This piece joins a reducer to the forearm tube of a painting robot. Datum: the reducer's output face, z forward.

- Reducer output: Ø74, twelve M4 threads 6.5 mm deep on Ø62 from 0°, and a Ø4 pin hole on that circle at 75°. Its bearing may take no pressing force.
- Its hollow shaft, Ø35, ends at z = 1. Its Ø85 case ends at z = -3.5, and screw heads on Ø102 reach z = -8.
- A fixed collar surrounds it, bore Ø120.
- Tube: Ø118 end face at z = 4, with a Ø80 recess 6 mm deep, twelve M5 clearance holes on Ø104 from 15°, and a Ø4 pin hole there at 90°.
- A plastic cable tube snaps in by a Ø27 neck 7 mm long.
- A Ø4 gauge pin comes through the collar at 0°, z = -2.5.
- Load: 235 N m bending, 74 N m torque.
- 300 a year.

Everything here is round about one axis, so I turn it from a disc of 6061 and then drill it on the mill. Aluminium suffices: bending adds at most 4 × 235 / (12 × 0.062) = 1.26 kN to an M4 screw, or 56 MPa under its head.

The rim is Ø118, 1 mm clear of the collar all round. Its back stops at z = -7, 1 mm in front of the screw heads. A Ø92 recess clears the reducer's case, and a Ø74 register 2.5 mm deep centres the flange on the output. In front, a Ø80 spigot 5 mm long centres the tube.

The web between is 9 mm thick. The M4 heads sink 2 mm into it, and the M5 threads run through 11 mm of rim. A Ø37 relief clears the hollow shaft; the Ø27 bore ahead of it is 7 mm long for the cable tube's neck.

Both locating pins are pressed into this flange on the bench, so the reducer's bearing is spared. A radial Ø4 hole takes the gauge pin.

CAD program (CadQuery, mm):

```python
"""J4 output flange. The reducer's output face, z = 0 in the brief, lies at z = 23 here; z points forward in both."""

import math
import cadquery as cq

FIT = 0.02
LEAD_IN = 0.5
J4_OUT_Z = 19
J4_OUT_D = 74
J4_OUT_PCD = 62
J4_SHAFT = 35
SMALL_DOWEL = (4, 5)  # diameter, sunk in the piece into which it is pressed
WRIST_ZERO_PIN = 4
J4_SEAT = 4
J4_ZERO_Z = 20.5
OUT_FLANGE_BACK = 16
OUT_FLANGE_RECESS = 92
OUT_FLANGE_PILOT = 2.5
OUT_FLANGE_SPIGOT = (80, 5)
J4_GUIDE = (27, 23, -69)
TUBE_FLANGE_D = 118
TUBE_PCD = 104
TUBE_SCREWS = 12
TUBE_START = 27
CLEAR = {3: 3.4, 4: 4.5, 5: 5.5, 6: 6.6, 8: 9, 10: 11}  # ISO 273
HEAD = {3: 5.5, 4: 7, 5: 8.5, 6: 10, 8: 13, 10: 16}  # ISO 4762


def polar(r, degrees):
    return r * math.cos(math.radians(degrees)), r * math.sin(math.radians(degrees))


C = LEAD_IN
J4_OUTPUT_Z = J4_SEAT + J4_OUT_Z

# flange and spigot
body = (
    cq.Workplane("XY", origin=(0, 0, OUT_FLANGE_BACK))
    .circle(TUBE_FLANGE_D / 2)
    .extrude(TUBE_START - OUT_FLANGE_BACK)
    .faces(">Z").edges().chamfer(C)
    .faces(">Z").workplane(origin=(0, 0, 0))
    .circle((OUT_FLANGE_SPIGOT[0] - FIT) / 2)
    .extrude(OUT_FLANGE_SPIGOT[1])
)

# stepped bore
body = (
    body.faces(">Z").workplane(origin=(0, 0, 0)).hole(J4_GUIDE[0])
    .faces("<Z").workplane(origin=(0, 0, 0))
    .hole(OUT_FLANGE_RECESS, J4_OUTPUT_Z - OUT_FLANGE_PILOT - OUT_FLANGE_BACK)
    .faces("<Z").workplane(origin=(0, 0, 0))
    .hole(J4_OUT_D, J4_OUTPUT_Z - OUT_FLANGE_BACK)
    .faces("<Z").workplane(origin=(0, 0, 0))
    .hole(J4_SHAFT + 2, J4_OUTPUT_Z + 2 - OUT_FLANGE_BACK)
)

# lead-ins
body = body.faces("<Z or >Z").edges().chamfer(C)
body = (
    body.edges("%CIRCLE")
    .filter(lambda e: abs(e.radius() - J4_OUT_D / 2) < 0.01 and e.Center().z < J4_OUTPUT_Z - 1)
    .chamfer(0.3)
)

# screws to the reducer
body = (
    body.faces(">Z").workplane(origin=(0, 0, 0))
    .polarArray(J4_OUT_PCD / 2, 0, 360, 12)
    .cboreHole(CLEAR[4], math.ceil(HEAD[4] + 0.9), 2)
)

# threads for the tube's screws
body = (
    body.faces(">Z").workplane(offset=-OUT_FLANGE_SPIGOT[1], origin=(0, 0, 0))
    .polarArray(TUBE_PCD / 2, 180 / TUBE_SCREWS, 360, TUBE_SCREWS)
    .hole(5)
)

dowel_d, dowel_sunk = SMALL_DOWEL

# pressed in here, which spares the reducer's bearing
back_dowel = (
    cq.Workplane("XY", origin=(0, 0, J4_OUTPUT_Z))
    .moveTo(*polar(J4_OUT_PCD / 2, 75))
    .circle(dowel_d / 2)
    .extrude(dowel_sunk)
)

# the tube's dowel, drilled beyond the reamer
tube_dowel = (
    cq.Workplane("XY", origin=(0, TUBE_PCD / 2, TUBE_START))
    .circle(dowel_d / 2)
    .extrude(-dowel_sunk)
    .union(
        cq.Workplane("XY", origin=(0, TUBE_PCD / 2, TUBE_START))
        .circle(dowel_d / 2 - 0.1)
        .extrude(-dowel_sunk - 1)
    )
)

zero_hole = (
    cq.Workplane("YZ", origin=(TUBE_FLANGE_D / 2, 0, J4_ZERO_Z))
    .circle(WRIST_ZERO_PIN / 2)
    .extrude(-5)
)

result = body.cut(back_dowel).cut(tube_dowel).cut(zero_hole)
```
